A motorized slide that carries 88 kg needs a plate between its narrow base and a machine's deck. Measured from the plate's centre, the deck has M6 threads at x ±112, y ±119 and ±357, and 6 mm dowel holes, 6 mm deep, at x ±112, y 0; the slide's base, 135 mm wide and 720 long, has 6.6 mm holes in its 6 mm floor at x ±20, y ±90 and ±270, and takes its line from its left side, which is flat up to 9 mm. A runaway table can push the base along y with 3.4 kN, an M5 earth lug goes near the right rear corner, loose cables lie on the left margin, and each of the 300 plates a year may measure 270 by 800 mm and weigh 7 kg.

The mass limit settles the material. At 244 × 744 × 12 mm the plate weighs 5.9 kg in 6061 and would weigh 17 kg in steel. It is a flat rectangle with holes, so it is milled from plate. The outline leaves 10 mm beyond the deck rows at the sides and 15 mm at the ends.

Thickness comes from the threads: M6 tapped right through gives the base screws up to 12 mm to hold in. Eight of them at 8 kN and a friction of 0.15 resist 9.6 kN, more than the 3.4 kN push, which is the bumpers' 7 kN less the 3.6 kN that the screw's bearings return to the base. Deck screws sit in counterbores 7 mm deep, so their 6 mm heads stay below the cables.

Two blind holes at x −70.5, y ±259 take pressed 6 mm pins, and the base is pushed against these. They are reamed to 5.98 mm for the press fit, as are the two deck dowel holes. One M5 thread at the right rear serves the earth lug. The top edges have a 0.4 mm chamfer.

CAD program (OpenSCAD, mm):

```openscad
/* Sub-plate. */

$fn = 96;

CLEAR = 6.6;  // M6
SINK = 11;  // M6
UNDER_REAM = 0.5;
REAM_STOCK = 0.2;
DOWEL_TIGHT = 0.02;  // a pressed m6 dowel's hole is reamed so much under size; the part that lifts off it has H7
LEAD_IN = 0.5;
EDGE = 0.4;
eps = 0.01;

// The points on the left, then on the right.
function mirrored(points) = [for (side = [-1, 1], p = points) [side * p[0], p[1]]];

function spaced(middle, pitch, count) =
    [for (k = [0 : count - 1]) middle + pitch * (k - (count - 1) / 2)];

BODY_W = 135;
SUB_W = 244;
SUB_L = 744;
SUB_T = 12;
DECK_ROW = 112;
DECK_SINK = 7;
DECK_SCREWS = mirrored([for (y = spaced(0, 238, 4)) [DECK_ROW, y]]);
DECK_DOWELS = mirrored([[DECK_ROW, 0]]);
DOWEL_D = 6;
DOWEL_IN = 8;
SIDE_PINS = [for (y = spaced(0, 518, 2)) [-(BODY_W + DOWEL_D) / 2, y]];
BASE_SCREWS = mirrored([for (y = spaced(0, 180, 4)) [20, y]]);
EARTH_SCREW = [95, 355];
THROUGH = SUB_T + eps;

module on_top(points, z) {
    for (p = points)
        translate([p[0], p[1], z])
            children();
}

module drilled(d, depth) {
    translate([0, 0, -depth])
        cylinder(d = d, h = depth + eps);
}

module bored(d, depth) {
    drilled(d, depth);
    translate([0, 0, -LEAD_IN])
        cylinder(r1 = d / 2, r2 = d / 2 + LEAD_IN + eps, h = LEAD_IN + eps);
}

module reamed(d, depth) {
    bored(d, depth);
    drilled(round((d - REAM_STOCK) * 10) / 10, depth + UNDER_REAM);
}

module counterbored(sink, depth) {
    drilled(SINK, sink);
    drilled(CLEAR, depth);
}

module blank() {
    hull() {
        translate([-SUB_W / 2, -SUB_L / 2, 0])
            cube([SUB_W, SUB_L, SUB_T - EDGE]);
        translate([-SUB_W / 2 + EDGE, -SUB_L / 2 + EDGE, 0])
            cube([SUB_W - 2 * EDGE, SUB_L - 2 * EDGE, SUB_T]);
    }
}

module plate() {
    difference() {
        blank();
        on_top(DECK_SCREWS, SUB_T)
            counterbored(DECK_SINK, THROUGH);
        on_top(DECK_DOWELS, SUB_T)
            bored(DOWEL_D - DOWEL_TIGHT, THROUGH);
        on_top(SIDE_PINS, SUB_T)
            reamed(DOWEL_D - DOWEL_TIGHT, DOWEL_IN);
        // M6 and M5 threads, at their full size
        on_top(BASE_SCREWS, SUB_T)
            drilled(6, THROUGH);
        on_top([EARTH_SCREW], SUB_T)
            drilled(5, THROUGH);
    }
}

plate();
```
